In a robot's wrist, a belt pulley on one side drives a mitre gear in the middle. This part joins them. Measure along its axis from the point where the two mitre gears' axes cross.

- Mitre gear: 8 mm bore from 7.5 mm on, keyed, back face at 20 mm, hub toward the pulley.
- Two ball bearings, 8 × 16 × 5 mm, at 27 to 32 and 49 to 54 mm. Their inner rings are 10.6 mm across and must sit tight; the outer rings slide and are preloaded with 20 N.
- A 1 mm shim, then the pulley: 8 mm bore, keyed, from 55 to 70 mm.
- Keys: 2 × 2 × 10 mm, to DIN 6885.
- A cover lies at 71 mm.
- Both bearings go on from the pulley's end.

It carries 0.46 N m at peak, reversing, at up to 4,200 rpm. 400 a year are made.

Torque hardly matters here: at a key seat, with 6.8 mm of steel left, 0.46 N m makes about 7 MPa. Fits and positions do. The shaft is C45 bar, turned in a collet, with its key seats milled, then ground everywhere except on the collar and in the grooves beside it.

The collar fills the space from 20 to 27 mm and sets both the mitre gear's back and the first bearing. At 10.4 mm across it touches only the bearing's inner ring. No grinding wheel can cut a sharp corner at its two faces, and the radius left there could hold the gear or the bearing off the collar. So a groove is turned against each face for the wheel to run out in, 0.6 mm wide and 7.6 mm across at the bottom. A groove 1 mm wide would run into the end of the gear's key seat, at 19 mm; this one stays 0.4 mm clear. The first bearing keeps 4.4 mm of seat.

The two bearing seats are 8.006 mm, a light press. Between them the shaft drops to 7.9 mm. The first bearing is pressed over the outer seat, slides freely for 12 mm, and is pressed again only at its own place. The ends are 7.99 mm, so gear and pulley slip on.

The key seats are 1.2 mm deep, centred at 14 and 63 mm. The shaft runs from 8 to 70 mm, flush with the pulley and 1 mm short of the cover.

CAD program (build123d, mm):

```python
"""J6 shaft."""

import math
from build123d import *

LEAD_IN = 0.5
LIGHT_PRESS = 0.006
FORK_Y = 52
WRIST_KEY, SHAFT_KEYS_Y = (2, 10, 1.2), (14, 63)  # DIN 6885: square, length, depth in the shaft; middles on the J6 shaft
BODY_Y = 34
WRIST_BEARING = (30, 42, 7)
SHAFT_BEARING = (8, 16, 5)
J6_SHAFT_D = 8
MITRE_BACK = 20
SEAT_FLANGE = (56, 4)


def closed(turns):
    """A face from (start, middle, end) arcs and corners, joined by lines."""
    edges = []
    for (a, mid, b), (then, _, _) in zip(turns, turns[1:] + turns[:1]):
        if mid is not None:
            edges.append(Edge.make_three_point_arc(a, mid, b))
        if (then - b).length > 1e-6:
            edges.append(Edge.make_line(b, then))
    face = Face(Wire(edges))
    return face if face.normal_at().Z > 0 else Face(Wire([e.reversed() for e in edges[::-1]]))


def outline(corners):
    """A face from corners (x, y) or (x, y, radius)."""
    points, turns = [Vector(c[0], c[1]) for c in corners], []
    for k, (p, corner) in enumerate(zip(points, corners)):
        a, b = (points[k - 1] - p).normalized(), (points[(k + 1) % len(points)] - p).normalized()
        r, half = corner[2] if len(corner) > 2 else 0, math.radians(a.get_angle(b)) / 2
        turns.append((p + a * (r / math.tan(half)), p + (a + b).normalized() * (r / math.sin(half) - r), p + b * (r / math.tan(half))) if r else (p, None, p))
    return closed(turns)


def wrap(circles, grow=0):
    """A face that runs anticlockwise round circles (x, y, radius); a negative radius is a hollow."""
    circles = [(Vector(x, y), r + grow) for x, y, r in circles]
    ways = [math.atan2((d - c).Y, (d - c).X) + math.asin((r - s) / (d - c).length) for (c, r), (d, s) in zip(circles, circles[1:] + circles[:1])]
    turns = []
    for k, (c, r) in enumerate(circles):
        sweep = (ways[k] - ways[k - 1]) % math.tau - (math.tau if r < 0 else 0)
        turns.append(tuple(c + Vector(math.sin(t), -math.cos(t)) * r for t in (ways[k - 1], ways[k - 1] + sweep / 2, ways[k])))
    return closed(turns)


def slot(start, end, width):
    """Along x, between the middles of its round ends."""
    return wrap([(start, 0, width / 2), (end, 0, width / 2)])


def prism(face, plane, height):
    return Solid.extrude(plane * face, plane.z_dir * height)


def turned(profile, plane=Plane.XY):
    """Revolved about the plane's normal from corners (r, z) or (r, z, radius)."""
    return plane * Solid.revolve(Plane.XZ * outline(profile), 360, Axis.Z)


def cut(*tools):
    add(list(tools), mode=Mode.SUBTRACT)


def from_profiles(outside, inside):
    return turned(outside + inside[::-1])


C = LEAD_IN
SEAT_TIP, SEAT_END = BODY_Y - WRIST_BEARING[2], FORK_Y + SEAT_FLANGE[1]  # along the shaft (z here) from where the mitre gears' axes cross
OUTER_BEARING_Y = SEAT_END - SHAFT_BEARING[2] - 2
SHAFT_Y, SHAFT_SEAT_END, SHAFT_SEAT, SHAFT_END = (8, 70), OUTER_BEARING_Y + SHAFT_BEARING[2], J6_SHAFT_D + LIGHT_PRESS, J6_SHAFT_D - 0.01
SHAFT_RELIEF = J6_SHAFT_D - 0.1, SEAT_TIP + SHAFT_BEARING[2]  # between the bearings: diameter, start
KEY_SEATS = [Plane((J6_SHAFT_D / 2 - WRIST_KEY[2], 0, y), (0, 0, 1), (1, 0, 0)) for y in SHAFT_KEYS_Y]
KEY_RUN = (WRIST_KEY[1] - WRIST_KEY[0]) / 2
UNDERCUT_W, UNDERCUT_R = 0.6, 3.8  # grooves against the collar's faces, where the grinding wheel runs out; the gear's stays clear of its key seat
J6_SHAFT = ([(SHAFT_END / 2 - C, SHAFT_Y[0]), (SHAFT_END / 2, SHAFT_Y[0] + C), (SHAFT_END / 2, MITRE_BACK - UNDERCUT_W), (UNDERCUT_R, MITRE_BACK - UNDERCUT_W), (UNDERCUT_R, MITRE_BACK), (5.2, MITRE_BACK),
             (5.2, SEAT_TIP), (UNDERCUT_R, SEAT_TIP), (UNDERCUT_R, SEAT_TIP + UNDERCUT_W), (SHAFT_SEAT / 2, SEAT_TIP + UNDERCUT_W), (SHAFT_SEAT / 2, SHAFT_RELIEF[1]),
             (SHAFT_RELIEF[0] / 2, SHAFT_RELIEF[1]), (SHAFT_RELIEF[0] / 2, OUTER_BEARING_Y), (SHAFT_SEAT / 2, OUTER_BEARING_Y), (SHAFT_SEAT / 2, SHAFT_SEAT_END),
             (SHAFT_END / 2, SHAFT_SEAT_END), (SHAFT_END / 2, SHAFT_Y[1] - C), (SHAFT_END / 2 - C, SHAFT_Y[1])], [(0, SHAFT_Y[0]), (0, SHAFT_Y[1])])

with BuildPart() as shaft:
    add(from_profiles(*J6_SHAFT))
    cut(*[prism(slot(-KEY_RUN, KEY_RUN, WRIST_KEY[0]), floor, 2) for floor in KEY_SEATS])

result = shaft.part
```
